A floor robot charges at its dock through two of these contacts, so 400,000 are needed a year. Each stands on the plastic chassis floor, over a cored hole for an ST2.2 screw. The shell's curved inner wall is 8 mm behind that hole, and only 7.3 mm at 5 mm to its outer side, with a window 8.8 mm wide. Through it a sprung dock pin presses with 2 N, anywhere from 5 to 18 mm above the chassis floor, and passes 2 A at 20 V. A lead joins the contact at its foot. The air is damp, and the pin wipes the surface at every docking.

A bent strip does the whole job: a foot under the screw and an upright plate behind the window. I stamp it from half-hard brass C260, which conducts well and bends without cracking, and plate it with 5 µm of nickel against tarnish and wear.

The strip is 10 mm wide, so it fills the 8.8 mm window with 0.6 mm to spare on each side. Its face stands 6.6 mm behind the screw, 0.7 mm clear of the shell where the wall comes nearest. It rises 18.8 mm, just above the highest pin position.

Thickness is 0.46 mm. With 2 N at 18 mm height, the root sees 36 N mm / 0.35 mm³ = about 100 MPa, and the plate gives by some 0.4 mm. The foot can lift over the 4.3 mm between the screw's head and the plate, which adds 36 N mm x 4.3 mm / 8900 N mm² x 18 mm = 0.3 mm, so the pin moves it by about 0.75 mm in all. Annealed C260 yields at about 100 MPa and could stay bent; half-hard strip yields above 300 MPa, so it springs back. A single 90 degree bend with 1 mm inside radius keeps the tool simple, and the 2.5 mm hole clears the screw.

CAD program (build123d, mm):

```python
"""Charging contact. Its foot lies on the chassis floor at z = 0 and begins at x = 0; the screw's hole is at x = 4, and +x runs back to the shell.
FLOOR_TOP and CONTACT_Z are heights above the room's floor."""

import math
from build123d import *

DRAFT = 1
BIG, SMALL = 2.9, 2.2  # thread-forming screws ST2.9 and ST2.2
CLEAR = {BIG: 3.2, SMALL: 2.5}
CUT = Mode.SUBTRACT
ASIDE = Mode.PRIVATE
ORIGIN = (0, 0)
SIDE = Plane.XZ


def polar(r, angle, at=ORIGIN):
    return (at[0] + r * math.cos(math.radians(angle)), at[1] + r * math.sin(math.radians(angle)))


FLOOR_TOP = 22.2
CONTACT_W = 10
CONTACT_T = 0.46
CONTACT_REACH = 6.6
CONTACT_Z = 41


def disc(d, *spots):
    return [Face(Wire.make_circle(d / 2, Plane((x, y, 0), (1, 0, 0), (0, 0, 1)))) for x, y in spots or [ORIGIN]]


def outline(edges):
    face = Face(Wire(edges))
    return face if face.normal_at().Z > 0 else Face(Wire([e.reversed() for e in edges[::-1]]))


def flat(items):
    return [face for item in items for face in flat(item)] if isinstance(items, (list, tuple)) else [items]


def draw(sketch, start, end, mode=Mode.ADD, draft=DRAFT, on=Plane.XY):
    """Extrudes a sketch from one level to another; with draft it narrows toward the end."""
    upward = end > start
    faces = [face if upward else outline(face.mirror(Plane.XZ).outer_wire().order_edges()) for face in flat(sketch)]
    place = on.offset(start).location * Location((0, 0, 0), (0 if upward else 180, 0, 0))
    bodies = [Solid.extrude(face, (0, 0, abs(end - start))) for face in faces]
    if draft:
        bodies = [body.draft([wall for wall in body.faces() if abs(wall.normal_at().Z) < 0.5], Plane.XY, draft) for body in bodies]
    return place * bodies[0] if mode == ASIDE else add([place * body for body in bodies], mode=mode)


def block(sketch, start, end, mode=Mode.ADD, on=Plane.XY):
    """Extrudes a sketch square, without draft."""
    return draw(sketch, start, end, mode, 0, on)


def bore(d, spots, start, end, on=Plane.XY):
    return block(disc(d, *spots), start, end, CUT, on)


def strip(legs, bends, radius, thickness, width):
    """A strip that starts along +x on z = 0: straight legs with bends between them, upward if positive."""
    at, way, sides = ORIGIN, 0, ([], [])
    for leg, bend in zip(legs, (*bends, 0)):
        end = polar(leg, way, at)
        for side, off in zip(sides, (0, thickness)):
            side.append(Edge.make_line(polar(off, way + 90, at), polar(off, way + 90, end)))
        if bend:
            turn, r = math.copysign(90, bend), radius + thickness * (bend > 0)
            centre = polar(r, way + turn, end)
            for side, off in zip(sides, (0, thickness)):
                side.append(Edge.make_three_point_arc(*(polar(r - math.copysign(off, bend), way - turn + bend * k / 2, centre) for k in range(3))))
            at, way = polar(r, way - turn + bend, centre), way + bend
    ends = [Edge.make_line(sides[0][k] @ -k, sides[1][k] @ -k) for k in (0, -1)]
    block(outline(Wire([*sides[0], *sides[1], *ends]).order_edges()), -width / 2, width / 2, on=SIDE)


CONTACT_LEGS, CONTACT_R = (CONTACT_REACH + 4 - 1.46, CONTACT_Z - FLOOR_TOP - 1.46), 1

with BuildPart() as contact:
    strip(CONTACT_LEGS, (90,), CONTACT_R, CONTACT_T, CONTACT_W)
    bore(CLEAR[SMALL], [(4, 0)], 0, CONTACT_T)

result = contact.part
```
